One chassis holds the cells and the board inside a pocket pH meter. Heights in mm from the housing's lower seam; the display faces front.
- Housing: entry through a 35.4 × 21.0 mouth at the top. Rail pairs, 1.9 apart, begin 14.4 either side and 2.7 behind centre, top at 54. Floor top at −5; 2 × 8 tapping screws rise through its 2 mm, 2.7 before and behind centre.
- Two AAA cells, up to 10.5 across, 6.2 either side, 2.7 behind centre. Contacts 5 wide lie under them at 51.3, fitted from the front with their springs on, 8.2 tall when free. Show the polarity: left plus up, right minus up.
- Board: back face 4 before centre, 2 × 8 screws at (−8.5, 41) and (8.5, 14), switch at (0, 40.7) pushed with 5 N.
- Socket stems, 1.2 × 0.6, soldered to the board, 3 either side. Below 1.7 they widen to forks, 4.4 from front to back and centred.
- Battery cap: M2 screws 14.2 either side, seating at 87, each taking 50 N·mm to undo, often reopened.
- 30,000 a year.

Cells, board and cap screws all need fixed places relative to each other, so one ABS moulding carries them. Its backbone is a 1.6 mm spine in the parting plane, with ears 31 mm wide that run in the housing's rails. Two webbed bosses take the screws from the floor.

The cell tubes are 10.8 mm across at the bottom, 0.3 mm over the largest cell. Their outer walls thin from 1.3 mm there to 0.95 mm at the mouth, as the bore is drafted. Windows 5.4 mm wide let the contacts in from the front. A plus and a minus are sunk into decks beside the mouths.

The cap is reopened for every change of cells, and threads cut in plastic would wear. Its two bosses therefore have 3 mm seats for brass inserts. With a torque factor of 0.16 for loosening, a screw that takes 50 N·mm to undo pulls about 50 / (0.16 × 2) = 156 N. Below its lead-in the seat's wall is π × 3 × 3.6 = 34 mm², so it bears 4.6 MPa in shear, where ABS fails at some 20 MPa.

A post reaches the back of the board behind the switch, so the thumb does not bend it. Lower down, a shelf has slots 1 mm wide that steady the socket stems. They are open to the front because the sockets arrive already on the board.

The model, in FreeCAD:

```python
"""Carrier."""

import FreeCAD as App
import Part
from FreeCAD import Vector
from math import radians, tan

BODY_H = 91
DEPTH = 24.6
DRAFT = 0.6
WALL = 1.6
FLOOR = 2
LEAD_IN = 0.4
PLAY = 0.1
KEY_Z = 40.7
SPIGOT_H = 7
PLUG_H = 4
CEILING = 11.7
CAP_SCREW_X = 14.2
COLUMN_D, INSERT_D, INSERT_L, INSERT_BOSS_H = 5.8, 3, 4, 10
CELL_L = 44.3
CELL_X = 6.2
CELL_Y = 2.7
BAY_D, TUBE_D, CHASSIS_TOP = 10.8, 13.4, 84.5  # takes the largest LR03, 10.5 across
STRIP = 0.3
DIMPLE_H = 0.5
CONTACT_W = 5
DECK_W, DECK_L, DECK_X, DECK_Z, SIGN_L, SIGN_W, SIGN_DEPTH, SIGN_Y = 4.8, 6.9, 13.6, 84, 2.6, 0.8, 0.4, 5
SPRING_FREE = 8.2
SPRING_L = 6
SPINE_W = 22
EAR_X = 15.5
EAR_Z = 45
RAIL_X = 14.4
RAIL_Z = 54
SHELF_Z, SHELF_W, SHELF_T, WEB_T, FLOOR_SLOT = 2, 10, 1.5, 1.2, (6, 2.2)
BOARD_SCREWS = [(-8.5, 41), (8.5, 14)]
SCREW_L = 8
PILOT_D = 1.6
CLEAR_D = 2.3
BOSS_D = 4.4
SWITCH_W = 6
PIN_X = 3
SOCKET_T = 0.6
SOCKET_STEM = 1.2
FORK_W = 4.4
SLOPE = tan(radians(DRAFT))
FOOT_Z = FLOOR - SPIGOT_H
CELL_Z = BODY_H + CEILING - STRIP - DIMPLE_H - CELL_L
BAY_Z = CELL_Z - SPRING_L - STRIP
INSERT_BOSS_Z = BODY_H - PLUG_H - INSERT_BOSS_H
BOARD_Y = CELL_Y - TUBE_D / 2
ALONG_Y = Vector(0, 1, 0)


def prism(points, direction):
    """A polygon through the points, extruded."""
    return Part.Face(Part.makePolygon(points + points[:1])).extrude(direction)


def above(*line):
    """The space above a line through points (y, z), up to the body's top."""
    outline = [*line, (line[-1][0], BODY_H), (line[0][0], BODY_H)]
    return prism([Vector(-SPINE_W, y, z) for y, z in outline], Vector(2 * SPINE_W, 0, 0))


def drafted(width, height, start, end, slope=SLOPE):
    """A block along y, centred in x and z, that narrows from start to end."""
    inset = abs(end - start) * slope
    sections = []
    for y, x, z in ((start, width / 2, height / 2), (end, width / 2 - inset, height / 2 - inset)):
        corners = [Vector(-x, y, -z), Vector(x, y, -z), Vector(x, y, z), Vector(-x, y, z)]
        sections.append(Part.makePolygon(corners + corners[:1]))
    return Part.makeLoft(sections, True, True)


def slot(y, r, c):
    """An upright slot's outline, with ends of radius r centred c above and below KEY_Z."""
    low, high = KEY_Z - c, KEY_Z + c
    return Part.Wire([
        Part.LineSegment(Vector(r, y, low), Vector(r, y, high)).toShape(),
        Part.Arc(Vector(r, y, high), Vector(0, y, high + r), Vector(-r, y, high)).toShape(),
        Part.LineSegment(Vector(-r, y, high), Vector(-r, y, low)).toShape(),
        Part.Arc(Vector(-r, y, low), Vector(0, y, low - r), Vector(r, y, low)).toShape(),
    ])


bay_h, foot_h = CHASSIS_TOP - BAY_Z, SHELF_Z + SHELF_T - 2 * PLAY - FOOT_Z
reach = DEPTH / 2
rise = reach * tan(radians(3))

# spine, with the ears that sit in the body's rails
half = [(SPINE_W / 2, FOOT_Z), (RAIL_X - 1.5, EAR_Z - 3), (EAR_X, EAR_Z), (EAR_X, RAIL_Z)]
outline = half + [(-x, z) for x, z in reversed(half)]
carrier = prism([Vector(x, CELL_Y - WALL / 2, z) for x, z in outline], Vector(0, WALL, 0))

# reliefs behind the sockets' forks
fork = FORK_W + 2 * LEAD_IN
carrier = carrier.cut([
    Part.makeBox(FLOOR_SLOT[1], fork, SHELF_Z - FOOT_Z, Vector(x - FLOOR_SLOT[1] / 2, -fork / 2, FOOT_Z))
    for x in (-PIN_X, PIN_X)
])

# cell tubes, drafted underneath from the spine, with windows that the contacts go in by
left, right = [
    Part.makeCylinder(TUBE_D / 2, bay_h + 2 * FLOOR, Vector(x, CELL_Y, BAY_Z - 2 * FLOOR))
    for x in (-CELL_X, CELL_X)
]
tube_z = BAY_Z - FLOOR
tubes = left.fuse(right).common(
    above((CELL_Y - reach, tube_z + rise), (CELL_Y, tube_z), (CELL_Y + reach, tube_z + rise))
)
carrier = carrier.fuse(tubes)
window = CONTACT_W + 0.4
carrier = carrier.cut([
    Part.makeBox(window, TUBE_D, SPRING_FREE + 1, Vector(x - window / 2, CELL_Y - TUBE_D, BAY_Z))
    for x in (-CELL_X, CELL_X)
])

# bosses for the board, and a post behind the switch
boss_l = TUBE_D / 2
bosses = [
    Part.makeCone(BOSS_D / 2, BOSS_D / 2 + boss_l * SLOPE, boss_l, Vector(x, BOARD_Y, z), ALONG_Y)
    for x, z in BOARD_SCREWS
]
post_r = 1.1 / 2
post_c = SWITCH_W / 2 - post_r
post = Part.makeLoft(
    [slot(BOARD_Y, post_r, post_c), slot(BOARD_Y + boss_l, post_r + boss_l * SLOPE, post_c)], True, True
)
carrier = carrier.multiFuse(bosses + [post])
carrier = carrier.cut([
    Part.makeCylinder(PILOT_D / 2, DEPTH, Vector(x, -DEPTH / 2, z), ALONG_Y) for x, z in BOARD_SCREWS
])

# decks beside the tubes' mouths, sunk with the pole that must show
carrier = carrier.multiFuse([
    drafted(DECK_W, WALL, 0, DECK_L).translated(Vector(x, 0, DECK_Z - WALL / 2)) for x in (-DECK_X, DECK_X)
])
signs = []
for side, length, width in ((-1, SIGN_L, SIGN_W), (-1, SIGN_W, SIGN_L), (1, SIGN_L, SIGN_W)):
    corner = Vector(side * CAP_SCREW_X - length / 2, SIGN_Y - width / 2, DECK_Z - SIGN_DEPTH)
    signs.append(Part.makeBox(length, width, SIGN_DEPTH, corner))
carrier = carrier.cut(signs)

# bosses for the cap screws' inserts
left, right = [
    Part.makeCylinder(COLUMN_D / 2, INSERT_BOSS_H, Vector(x, 0, INSERT_BOSS_Z))
    for x in (-CAP_SCREW_X, CAP_SCREW_X)
]
boss_z = INSERT_BOSS_Z + 0.2
columns = left.fuse(right).common(above((-reach, boss_z + rise), (reach, boss_z - rise)))
# relief for the gate scar
columns = columns.cut(Part.makeBox(
    1.4, COLUMN_D, FLOOR - 0.2, Vector(CAP_SCREW_X + COLUMN_D / 2 - 0.7, -COLUMN_D / 2, INSERT_BOSS_Z)
))
carrier = carrier.fuse(columns)

# each insert's seat has a lead-in and a shoulder
seat, core, depth = INSERT_D / 2, CLEAR_D / 2, INSERT_BOSS_H - FLOOR
top = BODY_H - PLUG_H
for x in (-CAP_SCREW_X, CAP_SCREW_X):
    carrier = carrier.cut(Part.makeCylinder(core, depth, Vector(x, 0, top - depth)))
    carrier = carrier.cut(Part.makeCylinder(seat, INSERT_L, Vector(x, 0, top - INSERT_L)))
    carrier = carrier.cut(Part.makeCone(seat, seat + LEAD_IN / 2, LEAD_IN, Vector(x, 0, top - LEAD_IN)))

height = BODY_H - BAY_Z
for x in (-CELL_X, CELL_X):
    carrier = carrier.cut(
        Part.makeCone(BAY_D / 2, BAY_D / 2 + height * SLOPE, height, Vector(x, CELL_Y, BAY_Z))
    )

# shelf, slotted to steady the sockets' stems
shelf = drafted(SHELF_W, SHELF_T, CELL_Y, -CELL_Y - BOSS_D / 2 - LEAD_IN)
shelf = shelf.translated(Vector(0, 0, SHELF_Z + SHELF_T / 2))
stem = drafted(SOCKET_T + 4 * PLAY, 3 * SHELF_T, SOCKET_STEM, SOCKET_STEM - DEPTH / 2, -SLOPE)
shelf = shelf.cut([stem.translated(Vector(x, 0, SHELF_Z)) for x in (-PIN_X, PIN_X)])

# two webbed bosses under it, screwed to the body's floor
foot, head = WEB_T / 2, WEB_T / 2 + foot_h * SLOPE
web = prism(
    [
        Vector(-foot, -CELL_Y, FOOT_Z),
        Vector(foot, -CELL_Y, FOOT_Z),
        Vector(head, -CELL_Y, FOOT_Z + foot_h),
        Vector(-head, -CELL_Y, FOOT_Z + foot_h),
    ],
    Vector(0, 2 * CELL_Y, 0),
)
feet = [
    Part.makeCone(BOSS_D / 2, BOSS_D / 2 + foot_h * SLOPE, foot_h, Vector(0, y, FOOT_Z))
    for y in (-CELL_Y, CELL_Y)
]
carrier = carrier.multiFuse([shelf, web] + feet)
carrier = carrier.cut([
    Part.makeCylinder(PILOT_D / 2, SCREW_L - 1, Vector(0, y, FOOT_Z)) for y in (-CELL_Y, CELL_Y)
])

result = carrier.removeSplitter()
Part.show(result)
```
